A removable lid is needed for the resolver space at the rear of a servo motor, to IP54, in 3,000 pieces a year. It closes on the flat end of a cast shield whose outline is a stepped cross, 79 mm across, with M3 threads 9 mm deep at (±21.5, ±35.5) from the axis. Inside that outline the shield is open to 69 mm diameter. The motor shaft's tail turns level with the joint face, so the lid must clear it. Apart from the seal's squeeze and the odd knock there is no load.

I die-cast it in A380, which gives the stepped outline and the dished inside in one shot. The plate is 3 mm thick, with 1° of draft round the edge and its outer rim blended by 0.8 mm.

A 68.7 mm lip, 2 mm high, drops into the shield's opening and places the cover before the screws go in. Inside the lip the floor is sunk by 1 mm, which keeps it off the turning shaft and leaves 2 mm of metal.

The O-ring groove lies just outside the lip, from 70 to 74.3 mm in diameter and 1.2 mm deep, so a 1.5 mm cord is squeezed by a fifth. The four 3.4 mm screw holes stand outside the groove, so they need no seals of their own. Joint face, lip and groove are milled in one set-up, since the seal depends on their depth and flatness.

CAD program (build123d, mm):

```python
"""Rear cover."""

from math import radians, tan
from build123d import *

CLEARANCE = {2: 2.2, 3: 3.4, 4: 4.5, 5: 5.5, 6: 6.6}
CORD_DEPTH = 1.2
CORD_WIDTH = 2.15
FRAME = 80
SHIELD_LENGTH = 25.5
COVER_THICK = 3
FACE_HALF, RECESS_RADIUS, RIDGE_RADIUS = 26, 6, 1.5  # half width of the outline's broad arms, and the radii of its recessed and outer corners, before draft
EAR_WALL = 33
EAR_LEDGE = 17.7
EAR_RADIUS = 3.5
CREST_RADIUS = 0.9
DRAFT, CORE_DRAFT, CAST_FILLET = 1, 2, 1
COVER_SCREW_UP = 35.5
COVER_SCREW_SIDE = 21.5
COVER_LIP, COVER_LIP_HIGH, COVER_RECESS, COVER_RECESS_DEEP = 68.7, 2, 64, 1
COVER_RING, COVER_BLEND = 70, 0.8


def both_ways(x, y):
    return [(x, y), (-x, y), (-x, -y), (x, -y)]


def slope(length, angle):
    return length * tan(radians(angle))


COVER_SCREWS = both_ways(COVER_SCREW_SIDE, COVER_SCREW_UP)


def rounded(corners, plane=Plane.XY):
    """A polygon of corners (x, y) or (x, y, radius)."""
    with BuildSketch() as sketch:
        with BuildLine():
            Polyline(*[c[:2] for c in corners], close=True)
        make_face()
        for radius in {c[2] for c in corners if len(c) > 2}:
            spots = [Vector(*c[:2]) for c in corners if c[2:] == (radius,)]
            fillet([v for v in sketch.vertices() if any((v.center() - s).length < 1e-6 for s in spots)], radius)
    face = sketch.face()
    return plane * (face if face.normal_at().Z > 0 else -face)


def through(d, points):
    with Locations(*points):
        Hole(d / 2)


def mirrored_round(quarter):
    half = quarter + [(-x, y, r) for x, y, r in reversed(quarter)]
    return half + [(x, -y, r) for x, y, r in reversed(half)]


def shield_corners(inset, crest=CREST_RADIUS):
    out, face, wall, ledge = FRAME / 2 - inset, FACE_HALF - inset, EAR_WALL - inset, EAR_LEDGE - inset
    return mirrored_round([(out, ledge, RIDGE_RADIUS - inset), (wall, ledge, EAR_RADIUS + inset), (wall, face, crest - inset),
                           (face, face, RECESS_RADIUS + CREST_RADIUS - crest + inset), (face, out, RIDGE_RADIUS - inset)])


def cover_casting(stock=0.0):
    """A dished plate with a lip that enters the shield; the die parts at the joint face."""
    with BuildPart() as casting:
        extrude(rounded(shield_corners(slope(SHIELD_LENGTH - stock, DRAFT), RIDGE_RADIUS), Plane.XY.offset(stock)), -COVER_THICK - stock, taper=DRAFT)
        fillet(casting.faces().sort_by(Axis.Z)[0].edges(), COVER_BLEND)
        with BuildSketch(Plane.XY.offset(stock)):
            Circle(COVER_LIP / 2 + stock)
        extrude(amount=COVER_LIP_HIGH - stock, taper=CORE_DRAFT if stock else 0)
        revolve(rounded([(0, -COVER_RECESS_DEEP), (COVER_RECESS / 2 - 0.5, -COVER_RECESS_DEEP, CAST_FILLET), (COVER_RECESS / 2, COVER_LIP_HIGH), (0, COVER_LIP_HIGH)], Plane.XZ),
                Axis.Z, mode=Mode.SUBTRACT)
    return casting.part


with BuildPart() as cover:
    add(cover_casting())
    with BuildSketch():
        Circle(COVER_RING / 2 + CORD_WIDTH)
        Circle(COVER_RING / 2, mode=Mode.SUBTRACT)
    extrude(amount=-CORD_DEPTH, mode=Mode.SUBTRACT)
    through(CLEARANCE[3], COVER_SCREWS)

result = cover.part
```
